A bench instrument has a thin, pocketed floor plate that must not sag under its lifting screw. This part stiffens the plate across its width, between two angles that lead to the feet.

- Datum: the plate's top face and the unit's centre line, with y across.
- The angles' inner faces are at y = ±161.
- The plate has 4.5 mm holes in one row at y = ±30, ±90 and ±150. It is 6 mm thick there.
- Fixed posts stand 5.4 mm to one side of that row, a motor 5.8 mm to the other.
- A moving skin comes down to 55 mm above the plate.
- Two cable holders with M4 screws sit on top, at y = 44 and 100.
- Load: 400 N down at mid-span. Sag below 0.5 mm, even if the plate helps nothing.
- Indoors, dry; 250 a year.

Only about 11 mm is free across the row, while there is plenty of height, so the bar stands on edge. A stock flat of 8 x 25 mm in 6061-T6 has I = 8 x 25³ / 12 = 10,400 mm⁴. Held by its outer screws, 300 mm apart, it sags 400 x 300³ / (48 x 69,000 x 10,400) = 0.31 mm under 400 N in the middle, if the plate adds no stiffness. Stress is highest at the holes 30 mm from the middle, about 48 MPa, so stiffness sets the section.

The bar is sawn to 320 mm, which leaves 1 mm at each angle and needs no machined ends. Six M4 holes are tapped 9.5 mm deep from below, so the screws come up through the plate and no nuts are needed. Two more, 6 mm deep, take the cable holders on top. Nothing else is machined.

The part in CadQuery (millimetres):

```python
"""Cross bar."""

import cadquery as cq

CROSS_L, CROSS_T, CROSS_H, CROSS_SCREWS, CROSS_PITCH = 320, 8, 25, 6, 60
CROSS_TIE_Y, CROSS_CLAMP_Y = 44, 100  # on the cross bar: for the lift motor's lead, and for those of the carriage
PITCH = {2: 0.4, 2.5: 0.45, 3: 0.5, 4: 0.7, 5: 0.8, 6: 1, 8: 1.25}


def spaced(count, pitch, middle=0):
    return [middle + (k - (count - 1) / 2) * pitch for k in range(count)]


def drilled(mouth, points, d, depth):
    """The room of each hole. A blind tapped hole is drilled three pitches deeper."""
    core = d - PITCH[d]
    room = mouth.pushPoints(points).circle(d / 2).extrude(depth)
    return room.union(mouth.pushPoints(points).circle(core / 2).extrude(depth + 3 * PITCH[d], combine=False))


CROSS_BOLTS = [(0, y) for y in spaced(CROSS_SCREWS, CROSS_PITCH)]

UP = cq.Workplane("XY")
DOWN = cq.Workplane(cq.Plane(origin=(0, 0, CROSS_H), xDir=(-1, 0, 0), normal=(0, 0, -1)))

bar = (
    cq.Workplane("XY")
    .box(CROSS_T, CROSS_L, CROSS_H, centered=(True, True, False))
    .cut(drilled(UP, CROSS_BOLTS, 4, 9.5))
    .cut(drilled(DOWN, [(0, y) for y in (CROSS_TIE_Y, CROSS_CLAMP_Y)], 4, 6))
)

result = bar
```
